We need a cover for the open end of a stroke counter's polycarbonate barrel. It also carries one end of the shaft. Datum: the shaft's axis and the barrel's end face, inward positive. The mouth is 9.6 mm in radius and runs by tangents to a flat 10 mm high, 10.6 mm in front of the axis. It ends on a 0.3 mm wide step at +1 mm. At the back a groove, 2.3 mm wide, runs out to 9.97 mm from the axis and must be shut. The shaft is 1.95 mm thick, ends at −0.8 mm with a 0.2 mm chamfer, rocks 50° at each stroke and presses sideways with up to 9 N. A light spring, 0.07 N, stands on the inner face up to 8.4 mm from the axis, and that face must sit at +1 mm. Opening the counter must leave visible damage, and dust must stay out. Quantity: 100,000 a year.

Visible damage on opening means a weld, so the cap is moulded in polycarbonate like the barrel. It is a 1 mm plate that follows the mouth with 0.05 mm of play a side. It lands on the step, so its inner face sits at +1 mm whatever the weld does.

A tongue 2.2 mm wide, reaching 9.9 mm from the axis, shuts the groove. The plate alone is a short bearing, so a boss 4 mm across adds 0.8 mm outside and ends level with the shaft. The 2 mm bore is then 1.8 mm long. The chamfers on bore and shaft leave 1.5 mm of it to bear, and 9 N gives 9/(1.95 × 1.5) = 3.1 MPa. A 0.1 mm chamfer on the inner edge leads the shaft in. The outline has 0.5° draft, narrowing inward, which also helps it into the mouth.

With 0.05 mm of play all round, a plain cap would drop in loose and have nothing to melt. So a shear bead runs round the whole outline, tongue included: 0.25 mm proud at the outer face, running out to nothing 0.4 mm further in. It overlaps the mouth by 0.2 mm, and its section of 0.25 × 0.4/2 = 0.05 mm² fills the plate's gap of 0.05 × 1 mm. The bead meets the mouth's edge 0.4 × 0.2/0.25 = 0.32 mm before the cap lands, and the weld sinks the cap that far onto the step. The cap is drawn as moulded, with the bead whole.

The model, in FreeCAD:

```python
"""End cap. It lands on the step in the barrel's mouth, and is the shaft's second bearing. Drawn as moulded, with its shear bead whole."""

import FreeCAD as App
import Part
from FreeCAD import Vector
from math import acos, atan2, cos, hypot, pi, sin, tan

DRAFT = 0.5
PLAY, FINE_PLAY = 0.1, 0.05  # the cap's play across the mouth, and how far the tongue reaches beyond GROOVE_R
GAP = 0.1  # widens the tongue on each side of TAIL_W, and is the size of the bore's chamfer
BARREL_R = 10.6
FRONT, FRONT_H = 12.6, 10
WALL = 1.3
FRONT_WALL = 2.3
CAP_T = 1
CAP_BOSS_H = 0.8
MOUTH_WALL = 1  # the wall steps down to this at the mouth, and the cap lands on the step
BORE_D = 2
TAIL_W = 2
GROOVE_R = 9.85
BEAD_W, BEAD_L = 0.25, 0.4  # the shear bead stands this proud at the outer face, and runs out this far in
BEAD_TAPER = atan2(BEAD_W, BEAD_L) * 180 / pi


def frustum(bottom, top):
    """A solid with flat sides between two polygons that have parallel edges."""
    outlines = [bottom, top]
    for i in range(len(bottom)):
        outlines.append([bottom[i - 1], bottom[i], top[i], top[i - 1]])
    faces = [Part.Face(Part.makePolygon(points + points[:1])) for points in outlines]
    return Part.makeSolid(Part.Shell(faces))


def barrel_plate(inset, height, taper):
    """A circle with two tangents that run to the flat front; inside, the front keeps a thicker wall for the window."""
    tangent = pi - (atan2(FRONT_H / 2, FRONT) + acos(BARREL_R / hypot(FRONT, FRONT_H / 2)))
    top_inset = inset + height * tan(taper * pi / 180)

    def front_outline(inset, z):
        r = BARREL_R - inset
        x, y = r * cos(tangent), r * sin(tangent)
        front = inset + FRONT_WALL - WALL - FRONT
        front_y = (r - front * cos(tangent)) / sin(tangent)
        return [
            Vector(0, 0, z),
            Vector(x, y, z),
            Vector(front, front_y, z),
            Vector(front, -front_y, z),
            Vector(x, -y, z),
        ]

    # the round part is a sector that ends at the tangent points
    angle = tangent * 180 / pi
    sector = Part.makeCone(
        BARREL_R - inset,
        BARREL_R - top_inset,
        height,
        Vector(0, 0, 0),
        Vector(0, 0, 1),
        2 * angle,
    ).rotated(Vector(0, 0, 0), Vector(0, 0, 1), -angle)
    front_part = frustum(front_outline(inset, 0), front_outline(top_inset, height))
    return sector.fuse(front_part).removeSplitter()


def tail_outline(inset, z):
    x = GROOVE_R + FINE_PLAY + BEAD_W - inset
    y = TAIL_W / 2 + GAP + BEAD_W - inset
    return [Vector(inset, -y, z), Vector(x, -y, z), Vector(x, y, z), Vector(inset, y, z)]


# shuts the groove
tail = Part.makeBox(
    GROOVE_R + FINE_PLAY, TAIL_W + 2 * GAP, CAP_T, Vector(0, -TAIL_W / 2 - GAP, 0)
)
boss = Part.makeCylinder(BORE_D / 2 + CAP_T, CAP_BOSS_H, Vector(0, 0, -CAP_BOSS_H))

# the shear bead, round plate and tongue; drawn twice as long, so that it ends inside them
tail_bead = frustum(tail_outline(0, 0), tail_outline(2 * BEAD_W, 2 * BEAD_L))
bead = barrel_plate(MOUTH_WALL + PLAY / 2 - BEAD_W, 2 * BEAD_L, BEAD_TAPER)
bead = bead.fuse(tail_bead).removeSplitter()

cap = barrel_plate(MOUTH_WALL + PLAY / 2, CAP_T, DRAFT)
for part in (tail, boss, bead):
    cap = cap.fuse(part).removeSplitter()

bore = Part.makeCylinder(BORE_D / 2, CAP_BOSS_H + CAP_T + 2, Vector(0, 0, -CAP_BOSS_H - 1))
bore_chamfer = Part.makeCone(BORE_D / 2, BORE_D / 2 + GAP, GAP, Vector(0, 0, CAP_T - GAP))
cap = cap.cut(bore).cut(bore_chamfer).removeSplitter()

result = cap
Part.show(result)
```
